Each foot of a walking toy rests on a heel roller that may turn forward only; this is its core.

Datum: the axle's axis, x along it from the foot's middle, y to the rear, z up.

- Axle: fixed steel, 2 mm. The cradles' faces stand at x = -7.6 and 7.6.
- Carries a rubber tyre 9 mm wide, from x = -6.5 to 2.5, with a free bore of 9.4 mm. Stretched on, it is 1.6 mm thick and must measure 13 mm outside.
- A nylon pawl falls in from above by its own weight. Its pivot is at y = 9.5, z = 7.2; its finger is 7.8 mm long and spans x = 3.7 to 6.
- It must lock within 4 mm of backward roll.
- Worst load: the toy is pushed backward and the tyre grips with 5.6 N.
- Nothing but the tyre may touch the floor.
- 200,000 a year.

Locking within 4 mm on a 13 mm tyre needs at least 11 teeth. Twelve give 41/12 = 3.4 mm. They are saw teeth with a radial face, 1.1 mm high, and reach 11.6 mm across, so they stay 0.7 mm off the floor.

The 5.6 N at the tread becomes 5.6 x 6.5/5.2 = 7 N on one tooth. On a face of 1.1 x 2.3 mm that is under 3 MPa, light work for acetal, which also runs on the steel axle without oil.

The tyre's seat is 9.8 mm across, so the 9.4 mm bore is stretched on, and the teeth form a shoulder beside it. A solid core of this size would sink as it cools. So the seat is a rim about 1.3 mm thick round a slim hub, open at one end and joined by the toothed disc at the other. The hub is 14.8 mm long and keeps the roller between the cradles with 0.4 mm of play. Injection moulding forms teeth, seat and 2.2 mm bore in one shot.

CAD program (CadQuery, mm):

```python
"""Ratchet roller. Its teeth let it roll forward only.."""

import math
import cadquery as cq

PLAY = 0.2  # running fits
HUB_HALF = 7.4
ROLLER_D = 13
AXLE_D = 2
TYRE_T = 1.6
RATCHET_X = 3.5
RATCHET_TEETH = 12
RATCHET_R = 5.2


def ring_of(count, radius, start=0.0):
    angles = [math.radians(start + 360 * k / count) for k in range(count)]
    return [(radius * math.cos(a), radius * math.sin(a)) for a in angles]


r = ROLLER_D / 2 - TYRE_T
roller = (
    cq.Workplane("XY")
    .polyline([
        (-HUB_HALF, 0),
        (-HUB_HALF, 2.2),
        (3, 2.3),
        (3, r - 1.4),
        (-7, r - 1.25),
        (-7, r),
        (RATCHET_X, r + 0.12),
        (RATCHET_X, r - 1),
        (6.2, r - 1),
        (6.2, 2.3),
        (HUB_HALF, 2.2),
        (HUB_HALF, 0),
    ])
    .close()
    .revolve(360, (0, 0, 0), (1, 0, 0))
)

tips = ring_of(RATCHET_TEETH, RATCHET_R + 0.6, 70)
roots = ring_of(RATCHET_TEETH, RATCHET_R - 0.5, 70)
teeth = [p for tip, root in zip(tips, roots) for p in (root, tip)]
ratchet = (
    cq.Workplane("YZ")
    .workplane(offset=RATCHET_X)
    .polyline(teeth)
    .close()
    .extrude(6.2 - RATCHET_X)
)
axle = cq.Workplane("YZ").circle((AXLE_D + PLAY) / 2).extrude(10, both=True)

result = roller.union(ratchet).cut(axle)
```
